Staff send a robot off by pressing a small oblong key at the rear tip of its head. Beneath it sits a round push switch; this part turns that into a key a finger finds without looking.

Heights are from the floor of the key's well:
- Well: 14.9 x 40.5 mm with round ends, long side across the robot.
- Switch in the middle: button 9 mm across, top at 1.8, stroke 1.5; fixed rim 14 mm across, top at 1.5.
- The head's surface is at about 6.4 over the middle and falls to the rear by about 16 degrees.
- The key is bonded to the button, must not rub in the well, and should stand slightly proud.
- Pressed by wet or greasy fingers, also near its ends.
- 4,000 a year.

The key has to ride on the button alone, so it is light and hollow: moulded ABS with 1.2 mm walls.

A stem 8.4 mm across stands on the 9 mm button at 1.8 mm and is bonded to it. It is hollow too, which spares the top a deep sink mark. A faint ring will still show: the stem's wall is about 1.35 mm where it meets the 1.2 mm top, and only about 0.7 mm would leave no mark. A thinner stem would have too little foot to bond, so the top gets a matt texture in the mould, which hides the ring. The skirt ends at 3.3 mm. After the 1.5 mm stroke that leaves 0.3 mm over the switch's rim, so the switch reaches its end when the key is pressed in the middle.

Near the key's ends that isn't sure. Pressed 15 mm off the middle, with friction of 0.2, the button jams if the switch guides it over less than 2 x 0.2 x 15 = 6 mm. Before the mould is ordered, measure that guide and press a sample key at both ends. If it sticks, the switch must be one with a longer guide.

In plan the key is 14.4 x 39.3 mm with round ends. It has 0.25 mm of play on the long sides and 0.6 mm at the ends. The ends get more because the gate is on one of them and leaves a stub.

The top lies at 7.2 mm in the middle, about 0.8 mm proud. It slopes by 13 degrees, a little less than the head, so its rear edge stands about 1.5 mm proud. The sides narrow upward by 1 degree for the mould.

CAD program (CadQuery, mm):

```python
"""Quick key."""

import math
import cadquery as cq

SMALL_COVE = 0.6
GAP = 0.5
GATE_STUB = 0.6
FAR = 400  # well beyond the part
KEY = (14.4, 40)
KEY_TOP = 7.2
KEY_TILT = 13

KEY_SKIRT, KEY_STEM, KEY_WALL = 3.3, (8.4, 1.8), 1.2  # heights from the well's floor: the skirt clears the switch's rim, and the stem stands on its button
KEY_L = KEY[1] + GAP - 2 * GATE_STUB  # its gate is on one end

tilt = math.radians(KEY_TILT)
UP = cq.Vector(math.sin(tilt), 0, math.cos(tilt))  # square to the tilted top


def below_top(inset=0.0):
    """All the space under the tilted top."""
    top = cq.Plane(origin=(0, 0, KEY_TOP - inset), xDir=(math.cos(tilt), 0, -math.sin(tilt)), normal=UP)
    return cq.Workplane(top).rect(FAR, FAR).extrude(-FAR)


def key_block(inset=0.0):
    width, height = KEY[0] - 2 * inset, KEY_L - 2 * inset
    outline = cq.Sketch().rect(width, height).vertices().fillet(width / 2 - 0.05)
    return (
        cq.Workplane("XY", origin=(0, 0, KEY_SKIRT - inset))
        .placeSketch(outline)
        .extrude(9, taper=1)
        .intersect(below_top(inset))
    )


stem_plane = cq.Workplane("XY", origin=(0, 0, KEY_STEM[1]))
stem = stem_plane.circle(KEY_STEM[0] / 2).extrude(8, taper=-1).intersect(below_top(KEY_WALL / 2))
bore = stem_plane.circle(KEY_STEM[0] / 2 - KEY_WALL).extrude(8, taper=1).intersect(below_top(KEY_WALL))

key = key_block().cut(key_block(KEY_WALL)).union(stem).cut(bore)

# the inside corners all lie around the ceiling, outside and inside the stem
result = key.faces(cq.selectors.DirectionSelector(-UP)).edges().fillet(SMALL_COVE)
```
